Under the rover a round hood catches the drill's cuttings. You design its lid, which also holds two units: the guide that steadies the auger, and a small drive that swings the sample crusher.

Origin at the auger's axis, X left, Y to the rear. The hood is a rolled aluminium tube, 220 mm outside with a 3 mm wall, centred at Y = 66. It is welded into the chassis. Three tabs, 20 mm wide, stand up from its edge at the left, rear and right.

The guide's body is 60 mm across and passes down through the lid. Its 86 mm flange rests on top, with four M5 threads on a 76 mm circle at 45°. It must be lined up with the auger after everything is mounted; allow 1.5 mm each way. The drive hangs below at X = 66, Y = 66, with a pilot of 40 × 4 mm and four M4 threads on a 50 mm circle. It gives 12 N m at most. Build quantity: one a year.

The lid is a disc of 6 mm plate, 220 mm across like the hood, laser-cut and welded on. It is 6061, which welds well to the hood. The thickness covers the drive's 4 mm pilot.

Three notches at the rim, 0.2 mm wider than the hood's tabs, take them and hold the disc in place while it is welded.

Welding moves thin plate, so the two seats and their screw holes are cut only afterwards. The drive gets a close seat of 40.2 mm.

The guide gets the play it needs: a 63 mm hole round its 60 mm body, and 8 mm holes for its M5 screws. It can float 1.5 mm each way until it is screwed tight from below. The screws' 8.5 mm heads would hardly bear round such holes, so each gets a washer 15 mm across and 2 mm thick, which still covers its hole by 2 mm when the guide stands fully to one side. The guide's flange still covers the 63 mm hole all round by 10 mm or more. Ahead of the auger 12.5 mm of plate remain to the rim. Between the guide's seat and its screw holes there are only 2.5 mm, which the flange covers.

CAD program (FreeCAD, mm):

```python
"""Hood roof. Both seats are cut after welding, measured from the dowel holes in the chassis that place the drill's column. The guide floats in its seat, and is screwed tight with the drill run down."""

import FreeCAD as App
import Part
from FreeCAD import Vector
import math

CLEAR = {3: 3.4, 4: 4.5, 5: 5.5, 6: 6.6, 8: 9, 10: 11, 12: 13}
TAB_PLAY = 0.2
GUIDE, GUIDE_BOLTS, GUIDE_FLOAT = (60, 86, 6, 42), (76, 4), 1.5  # body, flange, its thickness, length: more than one turn of the auger's flight
HOOD_D = 220
HOOD_T = 3
HOOD_Y = 66
HOOD_ROOF_T = 6
HOOD_TAB, HOOD_TABS = 20, (0, 90, 180)  # width and angles of the hood's tabs, which this roof's notches take
SWING_PILOT = 40
SWING_BOLTS = (50, 4)
SWING_AT = Vector(HOOD_Y, HOOD_Y, 0)


def circle_of(bolts, z, start=0):
    """Places on a bolt circle (diameter, count)."""
    angles = [math.radians(start + 360 * k / bolts[1]) for k in range(bolts[1])]
    return [Vector(bolts[0] / 2 * math.cos(a), bolts[0] / 2 * math.sin(a), z) for a in angles]


def hood_slots():
    """Take the spoil hood's tabs."""
    length, width = 2 * HOOD_T + TAB_PLAY, HOOD_TAB + TAB_PLAY
    slot = Part.makeBox(length, width, HOOD_ROOF_T, Vector(HOOD_D / 2 - HOOD_T - length / 2, -width / 2, 0))
    # The cylinder's seam is turned away from the slot
    inside = Part.makeCylinder(HOOD_D / 2 - HOOD_T - TAB_PLAY, HOOD_ROOF_T).rotated(Vector(), Vector(0, 0, 1), 180)
    slot = slot.cut(inside)
    return [slot.rotated(Vector(), Vector(0, 0, 1), turn) for turn in HOOD_TABS]


GUIDE_SEAT, SWING_SEAT = GUIDE[0] + 2 * GUIDE_FLOAT, SWING_PILOT + 0.2

hood_at = Vector(0, HOOD_Y, 0)
roof = Part.makeCylinder(HOOD_D / 2, HOOD_ROOF_T, hood_at)

cuts = [slot.translated(hood_at) for slot in hood_slots()]
cuts.append(Part.makeCylinder(GUIDE_SEAT / 2, HOOD_ROOF_T))
cuts.append(Part.makeCylinder(SWING_SEAT / 2, HOOD_ROOF_T, SWING_AT))
for bolt in circle_of(GUIDE_BOLTS, 0, 45):
    cuts.append(Part.makeCylinder(5 / 2 + GUIDE_FLOAT, HOOD_ROOF_T, bolt))
for bolt in circle_of(SWING_BOLTS, 0):
    cuts.append(Part.makeCylinder(CLEAR[4] / 2, HOOD_ROOF_T, SWING_AT + bolt))

result = roof.cut(cuts).removeSplitter()
Part.show(result)
```
